Two high-voltage output sockets sit side by side in the leaning front of a pulse generator, and this panel carries them. Datum: the panel's centre on the housing's outer face. Socket axes are horizontal, 40 mm apart; the face leans back 17° from vertical. Outlines and diameters are measured square to these axes; up the slope, the housing's recess is thus 33.9 mm high.
- Housing: a round-ended recess, 72.4×32.4 mm and 1.5 deep, with a 69.4×29.4 opening through the 3 mm wall.
- Sockets: M12 thread, head 15 mm across, with two keys beneath it, 14.4 mm over both, 2.5 wide and 1.8 deep. They mustn't turn when their nuts are tightened.
- An insulating cup behind is drawn against the housing by those nuts. Its floor begins 21.4 mm back and must not touch the panel.
- A coloured ring, 24.5 mm outside, 21.5 inside and 2 thick, is glued round each socket's mouth, parallel to the face.
- A plug may push with 40 N.
- Wiped with 70% ethanol. 1,000 a year, tooling over three years.

Level sockets in a leaning face call for a part with slanted front and straight wells, which injection moulding in PC V0 gives in one piece. It has no undercuts.

The lip, 72 x 32 x 1.5 mm, fills the housing's recess and lies flush. Behind it a 69 x 29 mm step centres the panel in the opening.

Each well is about 21 mm wide and 19 deep, with 2 mm of wall and floor. The floor's back is thus 21 mm in, 0.4 short of the cup, so the cup's rim always reaches the housing before its floor meets the wells.

A 12.3 mm hole passes the thread, and notches of 14.7 x 2.8 mm hold the keys. The socket's head bears on about 51 mm² of floor: 40 / 51 = 0.8 MPa under a hard push.

The front is dished by 2 mm. The rings sink another 1 mm into its floor, which centres them for gluing, and stay 1 mm below the face.

The model, in CadQuery:

```python
"""Socket panel, front up: from the datum, z runs outward along the sockets' axes, and y is up in use."""

import math

import cadquery as cq

D = 330
WALL = 3
LEAN = 17
SOCKET_PITCH = 40
PANEL_W, PANEL_H, PANEL_LIP, PANEL_DISH = 72, 32, 1.5, 2
RING_D, WELL_D, WELL_DEPTH, WELL_WALL = 24.5, 21.5, 19, 2
SOCKET_THREAD = 12
KEY_L = 14.4
KEY_W = 2.5
WELLS = [(x * SOCKET_PITCH / 2, 0) for x in (-1, 1)]


def sloped_slot(less, top, bottom):
    """The socket panel's outline, less a margin, between two depths under the leaning face."""
    return (
        cq.Workplane("XY")
        .slot2D(PANEL_W - 2 * less, PANEL_H - 2 * less)
        .extrude(D, both=True)
        .intersect(under_face(top, bottom))
    )


def under_face(top, bottom):
    lean = math.radians(LEAN)
    face = cq.Plane(origin=(0, 0, 0), xDir=(1, 0, 0), normal=(0, math.sin(lean), math.cos(lean)))
    return cq.Workplane(face).workplane(offset=-bottom).rect(2 * D, 2 * D).extrude(bottom - top)


def ring_blank(d):
    return (
        cq.Workplane("XY")
        .circle(d / 2)
        .extrude(d / 2, both=True)
        .intersect(under_face(PANEL_DISH - 1, PANEL_DISH + 1))
    )


def at_wells(body):
    return cq.Workplane("XY").pushPoints(WELLS).eachpoint(lambda loc: body.val().moved(loc))


well = (
    cq.Workplane("XZ")
    .polyline([
        (0, -WELL_DEPTH - WELL_WALL),
        (WELL_D / 2 + WELL_WALL - 0.3, -WELL_DEPTH - WELL_WALL),
        (WELL_D / 2 + WELL_WALL, 0),
        (WELL_D / 2 + WELL_WALL, WALL),
        (0, WALL),
    ])
    .close()
    .revolve(360, (0, 0, 0), (0, 1, 0))
    .intersect(under_face(WALL, D))
)
bore = (
    cq.Workplane("XZ")
    .polyline([
        (0, -WELL_DEPTH),
        (WELL_D / 2 - 0.3, -WELL_DEPTH),
        (WELL_D / 2, WALL),
        (0, WALL),
    ])
    .close()
    .revolve(360, (0, 0, 0), (0, 1, 0))
)
# notches for the socket's keys
notches = (
    cq.Workplane("XY", origin=(0, 0, -WELL_DEPTH))
    .pushPoints(WELLS)
    .box(KEY_L + 0.3, KEY_W + 0.3, 3 * WELL_WALL)
)
holes = cq.Workplane("XY").pushPoints(WELLS).circle(SOCKET_THREAD / 2 + 0.15).extrude(D, both=True)

result = (
    sloped_slot(0, 0, PANEL_LIP)
    .union(sloped_slot(PANEL_LIP, PANEL_LIP, PANEL_DISH + 2.5))
    .union(at_wells(well))
    .cut(sloped_slot(3, -1, PANEL_DISH))
    .cut(at_wells(ring_blank(RING_D + 0.2)))
    .cut(at_wells(bore))
    .cut(notches)
    .cut(holes)
)
```
